- Upright side wall in the wheeled base of an indoor robot; one on each side, 4 a year.
- Datum: floor under the wheel axle, x forward, z up.
- It stands on a deck with its top at z 105.5, 9.5 thick, and is welded to it. The deck can be notched.
- A wheel carrier, x −152 to 81, top at z 206, slides in the wall's plane, 6 up and 14 down. At its upper stop it may push up with 700 N.
- A spring block is held by three M5 screws at x −37.5, −3.5 and 30.5, z 284.5.
- A brace is welded square to the outer face at x −186, up to z 175.5.
- An equipment shelf lies on top at z 328.3, with M3 screws at x −390, −220 and −50.
- Cover posts: M3 at (152, 215) and (60, 312); M4 at (−130, 312), (−280, 200) and (−385, 312).

The wall is flat and gets welded, so it is laser-cut from 6.35 mm S235. That thickness takes the cover posts' threads directly, and the shelf's M3 threads in its top edge.

Two tabs, 40 and 20 mm long, drop into deck notches and place the wall for welding.

The carrier's opening runs from x −154 to 83 and is open at the bottom. Its top at z 212 is the upper stop. The strip above it is 18 mm high, up to the next window. Even with 700 N at the middle of that window's 190 mm span, it sees 700 × 190 / 4 = 33 N m over 343 mm³, or 97 MPa.

Four windows take out weight. The one above the brace starts at z 190, so that the weld has solid plate behind it.

The part in CadQuery (millimetres):

```python
"""Side plate."""

import cadquery as cq

PITCH = {2: 0.4, 3: 0.5, 4: 0.7, 5: 0.8, 6: 1.0, 8: 1.25}
CORE = {2: 1.6, 3: 2.5, 4: 3.3, 5: 4.2, 6: 5.0, 8: 6.8}
CLEAR = {2: 2.4, 3: 3.4, 4: 4.5, 5: 5.5, 6: 6.6, 8: 9.0}
DEEP = {2: 5, 3: 7, 4: 9, 5: 11, 6: 13, 8: 17}     # thread in a blind hole

GUIDE_L = 85
SPRING_L = 70
CASTER_H = 96
STEEL_T, DECK_T = 6.35, 9.53
DECK_TOP = CASTER_H + DECK_T
SHELF_Z = 328.3
CARRIER_X = (-152, 81)
CARRIER_TOP = 206
CARRIER_UP = 6
CARRIER_DOWN = 14
ROD_XS = (-62, 55)
GUIDE_Z = DECK_TOP + CARRIER_DOWN + GUIDE_L / 2
BRIDGE_X, BRIDGE_Z, BRIDGE_H, BRIDGE_BOLTS = sum(ROD_XS) / 2, GUIDE_Z + GUIDE_L / 2 + SPRING_L, 20, (-34, 0, 34)
NOSE_POSTS, BOX_POSTS = [(152, 215), (60, 312)], [(-130, 312), (-280, 200), (-385, 312)]
SHELF_BOLTS = (-390, -220, -50)
SIDE_TABS = [(-310, -270), (88, 108)]


def oblong(u0, u1, v0, v1, r=0):
    """A block as thick as the plate, with its upright edges rounded by r."""
    block = cq.Workplane("XY", origin=(u0, v0, 0)).box(u1 - u0, v1 - v0, STEEL_T, centered=False)
    return block.edges("|Z").fillet(r) if r else block


def drill(plane, spots, d, depth):
    """Pins for holes that run from plane along its normal."""
    return plane.pushPoints(spots).circle(d / 2).extrude(depth)


def make_side_plate():
    """Drawn flat: x along the robot, y up."""
    plate = (
        cq.Workplane("XY")
        .polyline([(-410, DECK_TOP), (112, DECK_TOP), (166, 190), (166, 236), (80, SHELF_Z), (-410, SHELF_Z)])
        .close()
        .extrude(STEEL_T)
        .edges("|Z")
        .edges(">X or (>Y exc <X)")
        .fillet(20)
    )

    nose_window = (
        cq.Workplane("XY")
        .polyline([(100, 150), (138, 205), (100, 262)])
        .close()
        .extrude(STEEL_T)
        .edges("|Z and <X")
        .fillet(6)
        .edges("|Z and >X")
        .fillet(10)
    )
    for window in (
        oblong(-385, -305, 140, 290, 14),
        oblong(-255, -175, 190, 300, 14),
        oblong(-130, 60, 230, 262, 14),
        nose_window,
        oblong(CARRIER_X[0] - 2, CARRIER_X[1] + 2, 0, CARRIER_TOP + CARRIER_UP, 4),
    ):
        plate = plate.cut(window)

    for tab in SIDE_TABS:
        plate = plate.union(oblong(*tab, CASTER_H + 1, DECK_TOP))

    bridge_spots = [(BRIDGE_X + x, BRIDGE_Z + BRIDGE_H / 2) for x in BRIDGE_BOLTS]
    for spots, d in ((bridge_spots, CLEAR[5]), (NOSE_POSTS, 3), (BOX_POSTS, 4)):
        plate = plate.cut(drill(cq.Workplane("XY"), spots, d, STEEL_T))

    # threads at their major diameter, with the core hole three pitches deeper
    shelf_spots = [(x, 0) for x in SHELF_BOLTS]
    for d, depth in ((3, DEEP[3]), (CORE[3], DEEP[3] + 3 * PITCH[3])):
        shelf_edge = cq.Workplane("XZ", origin=(0, SHELF_Z, STEEL_T / 2))
        plate = plate.cut(drill(shelf_edge, shelf_spots, d, depth))
    return plate


result = make_side_plate()
```
